- Outer shell of the hinged lid on a vacuum concentrator. Users watch a rotor, 168 mm across, through it.
- Datum (x, y, z): cabinet centre, front, bench. Cabinet 290 wide, deck at z 286, rotor axis at y 213.
- Hinge pin at y 380, z 289.5, with knuckles 7 mm across. The lid opens 90°, and a fixed hood begins at y 404.
- Inside lies a loose clear pane, 18 mm thick, x ±142, y 80 to 361. Behind y 302 its right edge steps in to x 106. Retaining plates 1.5 mm thick close the lid below it.
- The lid's stay pivots at x 124, y 318, z 298.5; its lock hook hangs at x 119.5, y 81.
- Careless load, 80 N at the front edge: 80 x 318 / 299 = 85 N on the hook when locked, 80 x 318 / 35 = 730 N on the stay when open.
- Bare fingers lift it. The deburring drum is too small. 400 a year.

This is a shallow tray of 1.5 mm DC01 steel, laser cut, folded down on all four sides and powder-coated. At 21 mm high it just takes top sheet, pane and retaining plates: 1.5 + 18 + 1.5 mm. Upright, its top reaches y 400.5, 3.5 mm short of the hood. The back stands at y 376, 0.5 mm clear of the hinge knuckles.

The window is 209 x 228 mm and shows the whole rotor. Its edge at x 104.5 stays inside the pane's step at x 106; a window that went past the step would open a gap beside the stay. At the back the pane still laps the window's edge by 11 mm, so it can't lift out.

The folded skirts stiffen the frame that the window leaves, 40.5 mm wide at each side. The right one also gives the stay's anchorage a second wall, against the 730 N.

The front leans back 15 mm over its height. Brushing the flat blank breaks the cut edges by 0.3 mm for the fingers.

CAD program (FreeCAD, mm):

```python
"""Lid cover."""

import FreeCAD as App
import Part
from FreeCAD import Vector

WIDTH, HEIGHT = 290, 310
SHEET = 1.5
BEND_R = 1.5
SETBACK = SHEET + BEND_R
EDGE_BREAK = 0.3  # on the cut edges of the outer panels
OUTER, INNER = WIDTH / 2, WIDTH / 2 - SHEET
LID_Z = 289
LID_NOSE = 62
LID_TOP_Y = 77
LID_BACK = 376
LID_WINDOW = (209, 122, 350)


def folded(corners, along):
    """Sheet folded through these corners of its outer face, the metal on their left, swept by the vector along."""
    left = [along.cross(b - a).normalize() for a, b in zip(corners, corners[1:])]
    chains, starts, ends = [], [], []
    for radius in (SETBACK, BEND_R):
        depth = SETBACK - radius
        last = corners[0] + left[0] * depth
        starts.append(last)
        chain = []
        for p, m, n in zip(corners[1:-1], left, left[1:]):
            centre = p + (m + n) * (SETBACK / (1 + m.dot(n)))
            a, b = centre - m * radius, centre - n * radius
            middle = centre - (m + n).normalize() * radius
            chain += [Part.LineSegment(last, a).toShape(), Part.Arc(a, middle, b).toShape()]
            last = b
        ends.append(corners[-1] + left[-1] * depth)
        chain.append(Part.LineSegment(last, ends[-1]).toShape())
        chains.append(chain)
    outside, inside = chains
    start, end = Part.LineSegment(*starts).toShape(), Part.LineSegment(*ends).toShape()
    return Part.Face(Part.Wire(outside + [end] + inside[::-1] + [start])).extrude(along)


def brushed(sheet, edge):
    """A sheet piece with its cut edges broken. The notches between bends stay square."""
    cut = [f for f in sheet.Faces
           if isinstance(f.Surface, Part.Plane) and 2 * f.Area / sum(e.Length for e in f.Edges) < SHEET + 0.01]
    return sheet.makeChamfer(edge, [e for f in cut for e in f.Edges if e.Length > 2 * SETBACK])


def nose(x, z):
    """The point of the sloping front at this x and z."""
    return Vector(x, LID_NOSE + (LID_TOP_Y - LID_NOSE) * (z - LID_Z) / (HEIGHT - LID_Z), z)


flat, top = OUTER - SETBACK, HEIGHT - SETBACK

cover = folded([Vector(-flat, LID_BACK, LID_Z), Vector(-flat, LID_BACK, HEIGHT),
                nose(-flat, HEIGHT), nose(-flat, LID_Z + 1)], Vector(2 * flat, 0, 0))
front_strip = folded([nose(0.3 - INNER, top), nose(0.3 - INNER, LID_Z + 1)], Vector(2 * (INNER - 0.3), 0, 0))
y = LID_BACK - SETBACK
hood = folded([Vector(OUTER, y, LID_Z), Vector(OUTER, y, HEIGHT),
               Vector(-OUTER, y, HEIGHT), Vector(-OUTER, y, LID_Z)], Vector(0, LID_TOP_Y + 2 - y, 0))
sides = []
for x in (INNER, -OUTER):
    outline = Part.makePolygon([nose(x, LID_Z), Vector(x, LID_BACK, LID_Z), Vector(x, LID_BACK, top - 1),
                                nose(x, top - 1), nose(x, LID_Z)])
    sides.append(Part.Face(outline).extrude(Vector(SHEET, 0, 0)))
cover = cover.multiFuse([front_strip, hood] + sides).removeSplitter()

w, front, back = LID_WINDOW
window = Part.makeBox(w, back - front, SHEET, Vector(-w / 2, front, HEIGHT - SHEET))
window = window.makeFillet(8, [e for e in window.Edges if abs(e.Length - SHEET) < 0.01])
cover = cover.cut(window)

result = brushed(cover, EDGE_BREAK)
Part.show(result)
```
